Silt leaves a dredger's hood through a round opening of 95.6 in an upright stainless plate, 10 thick. It must turn upward into a pump. This part is the level run; the upright piece that follows will be cut to suit it.

Taking the opening's centre on the plate's rear face as origin:
- the pump's vertical axis lies 136 to the rear;
- the pump's mounting plate has its underside 58 above the origin, with an equal opening.

The flow is 70 m³/h of water, sand and lumps up to 15 mm. Pressure inside may fall 0.5 bar below that outside. All neighbours are weldable stainless, the joint must be tight, and no ledge may catch weed. We build 60 a year.

There are only 58 of height for the turn, too little for a bought long-radius bend of this bore. A mitred corner fits, so the run is plain pipe with one square end and one sawn at 45°.

Stock pipe of 101.6 × 3 in 304 has a bore of 95.6. That matches both openings, so no ledge is left, and the square end welds to the plate's face. It leaves 7 under the pump's mounting plate. The flow runs at 70 / 3600 / 0.00718 = 2.7 m/s.

The pipe measures 136 along its axis, 85 along the top and 187 along the bottom. The long side lies underneath, because the next piece rises.

Half a bar on a 3 mm wall gives less than 1 MPa, so the wall is there for welding and for wear. Sand will wear the outside of the corner first.

The part in CadQuery (millimetres):

```python
"""Suction pipe. It is drawn standing on its square end, whose centre is the origin: z runs to the rear, and +x points down."""

import cadquery as cq

HOOD_BACK = 250
DUCT_D = 101.6
DUCT_WALL = 3
HEAD_PLATE_T = 10
ARM_FRONT = HOOD_BACK + HEAD_PLATE_T
PUMP_Y = 396
DUCT_RUN = PUMP_Y - ARM_FRONT
length = DUCT_RUN

mitre = (
    cq.Workplane("XZ")
    .polyline(
        [
            (-DUCT_D, length - DUCT_D),
            (DUCT_D, length + DUCT_D),
            (-DUCT_D, length + DUCT_D),
        ]
    )
    .close()
    .extrude(DUCT_D, both=True)
)

pipe = (
    cq.Workplane("XY")
    .circle(DUCT_D / 2)
    .circle(DUCT_D / 2 - DUCT_WALL)
    .extrude(length + DUCT_D)
    .cut(mitre)
)

result = pipe
```
